- One of seven blades on the shaft of a hand-cranked fruit crusher. It splits whole apples of 70 to 90 mm by carrying them down against a slotted comb.
- Shaft: 16 mm stainless bar, 60 turns a minute, normally in one direction. The knife is welded to it.
- Comb slots: 7.5 mm wide, centred on the knife. The knife should clear them by 2 mm each side, because the hopper is a welded one. The comb's end face is 42 to 46 mm from the shaft's axis.
- Two rollers turn below; nothing may reach further than 61 mm from the shaft's axis.
- Jam: 30 N·m on this one knife.
- Fruit acid, hosing, damp storage. Fruit only, no stones.
- 21,000 a year.

The slot leaves 3.5 mm for the blade, so I take 3 mm plate. 304 stainless welds well and doesn't rust. It isn't hardened, since it cuts only fruit. At this number it is stamped, and the bevel is ground afterwards.

Two blades on one hub give two cuts a turn. The rounded tips reach about 57 mm, which takes them 11 mm past the comb's end face and keeps them clear of the rollers. Each tip leads its root by 15°, so the edge hooks the apple and draws it inward rather than pushing it off.

The edge is straight, which makes it easy to grind: a 25° bevel through the full thickness, with the first tenth at the root left blunt. The back is a round arc, which leaves the blade broad toward the hub.

The hub has an 18 mm radius around a 16.2 mm bore, so there is about 10 mm of metal outside the weld. Corners are rounded to 1.5 mm for the stamping tool.

CAD program (OpenSCAD, mm):

```openscad
// Knife.

$fn = 192;
eps = 0.01;

SHAFT_D = 16;
KNIFE_T = 3;
KNIFE_R = 58;
KNIFE_HUB_R = 18;
KNIFE_HOOK = 15;
KNIFE_BEVEL = 25;        // its angle
KNIFE_BEVEL_FROM = 0.1;  // the share of the edge left blunt at the root
KNIFE_ROOT = [KNIFE_HUB_R, 0];
KNIFE_TIP = KNIFE_R * [cos(KNIFE_HOOK), sin(KNIFE_HOOK)];
KNIFE_BORE = SHAFT_D + 0.2;
KNIFE_BACK_R = 0.8 * KNIFE_R;
KNIFE_FILLET = 1.5;

edge = KNIFE_TIP - KNIFE_ROOT;

function angle(v) = atan2(v.y, v.x);
function left(v) = [-v.y, v.x] / norm(v);

// Points from angle a0 up to, but without, angle a1.
function arc(c, r, a0, a1) =
    let (n = ceil($fn * abs(a1 - a0) / 360))
    [for (i = [0 : n - 1])
        let (a = a0 + (a1 - a0) * i / n)
        c + r * [cos(a), sin(a)]];

// Where the line from p along v leaves the circle of radius r about c.
function line_circle(p, v, c, r) =
    let (u = v / norm(v), d = c - p)
    p + u * (d * u + sqrt(r * r - pow(cross(u, d), 2)));

// One hooked blade, from the bottom of the hub round to its top.
function blade_points() =
    let (
        start = [0, -KNIFE_HUB_R],
        chord = KNIFE_TIP - start,
        back = (start + KNIFE_TIP) / 2
            + left(chord) * sqrt(pow(KNIFE_BACK_R, 2) - chord * chord / 4),
        side = left(edge) * KNIFE_FILLET,
        tip = line_circle(KNIFE_ROOT - side, edge, back, KNIFE_BACK_R - KNIFE_FILLET),
        root = line_circle(KNIFE_ROOT + side, edge, [0, 0], KNIFE_HUB_R + KNIFE_FILLET)
    )
    concat(
        arc(back, KNIFE_BACK_R, angle(start - back), angle(tip - back)),
        arc(tip, KNIFE_FILLET, angle(tip - back), angle(edge) + 90),
        arc(root, KNIFE_FILLET, angle(edge) - 90, angle(root) - 180),
        arc([0, 0], KNIFE_HUB_R, angle(root), 90)
    );

// Two hooked blades, each with a straight edge and a round back.
module knife_outline() {
    blade = blade_points();
    polygon(concat(blade, [for (p = blade) -p]));
}

module bevel() {
    run = KNIFE_T / tan(KNIFE_BEVEL);
    translate(KNIFE_ROOT + edge * KNIFE_BEVEL_FROM)
        rotate([90, 0, 90 + angle(edge)])
            linear_extrude(height = norm(edge))
                polygon([
                    [eps, 0],
                    [eps, KNIFE_T + eps],
                    [-run, KNIFE_T + eps],
                    [-run, KNIFE_T]
                ]);
}

difference() {
    linear_extrude(height = KNIFE_T)
        knife_outline();
    translate([0, 0, -eps])
        cylinder(d = KNIFE_BORE, h = KNIFE_T + 2 * eps);
    for (a = [0, 180])
        rotate(a)
            bevel();
}
```
